Blood tubes of 16 mm diameter travel upright in a courier robot and must not tip when it brakes. Their round ends rest in a separate tier, 126.5 mm wide over its upturned flanges and 124 mm deep, with 25 seats in five rows of five, 23 mm apart; it is to be held with its underside 8 mm above this piece's underside. The whole stands on four rubber feet, 12 mm across, in the sockets of a washable pan, at (±76.5, ±51) mm from the middle, and the pan's floor is 192 by 240 mm. Someone will put a 10 kg box on top, so count on 100 N spread over it, and on disinfectant every day. 1,000 a year.

Daily disinfectant and bare edges suggest stainless steel, so I cut 304 sheet by laser, bend it and tumble it.

The section is a bridge: a top with 25 holes, two legs, and feet turned outward over the pan's sockets. The legs stand 126.5 mm apart inside, so the tier's flanges lie against them and can be spot-welded. Over the feet the rack is 172 mm wide, and it is 124 mm deep.

Holes of 17 mm leave each tube 0.5 mm all round. The top is 45 mm high, about 35 mm above the seats, so every tube is held at two heights.

The sheet is 1.5 mm thick. Through a row of holes 124 - 5 x 17 = 39 mm of metal remain, and 100 N spread over a 128 mm span give (100 x 128 / 8) / (39 x 1.5² / 6) = 109 MPa, about half of the steel's yield.

The part in build123d (millimetres):

```python
"""Specimen rack."""

from build123d import *

RACK_W = 172
RACK_D = 124
RACK_H = 45
RACK_T = 1.5
RACK_FOOT = 22
TUBE_HOLE = 17
TUBE_PITCH = 23
TUBE_COUNTS = (5, 5)


def both_sides(half):
    """A symmetric outline from its right half."""
    return [*half, *[(-x, y) for x, y in reversed(half) if x]]


def bent(plane, middle, thickness, radius):
    """The section of a bent sheet from the corners of its middle line."""
    points = [Vector(p) for p in middle]
    ways = [(b - a).normalized() for a, b in zip(points, points[1:])]
    normals = [Vector(-w.Y, w.X) for w in (ways[0], *ways, ways[-1])]
    mitres = [(a + b) * (thickness / 2 / (1 + a.dot(b))) for a, b in zip(normals, normals[1:])]
    with BuildSketch(plane) as sketch:
        Polygon(*[p - m for p, m in zip(points, mitres)], *[p + m for p, m in zip(points, mitres)][::-1], align=None)
        for point, mitre, before, after in zip(points[1:], mitres[1:], ways, ways[1:]):
            inward = mitre if before.cross(after).Z > 0 else -mitre
            fillet(sketch.vertices().sort_by_distance(point - inward)[0], radius + thickness)
            fillet(sketch.vertices().sort_by_distance(point + inward)[0], radius)
    return sketch.sketch


x = RACK_W / 2 - RACK_FOOT
with BuildPart() as part:
    extrude(bent(Plane.XZ, both_sides([(RACK_W / 2, RACK_T / 2), (x, RACK_T / 2), (x, RACK_H - RACK_T / 2)]), RACK_T, RACK_T), RACK_D / 2, both=True)
    with Locations((0, 0, RACK_H)), GridLocations(TUBE_PITCH, TUBE_PITCH, *TUBE_COUNTS):
        Hole(TUBE_HOLE / 2)

result = part.part
```
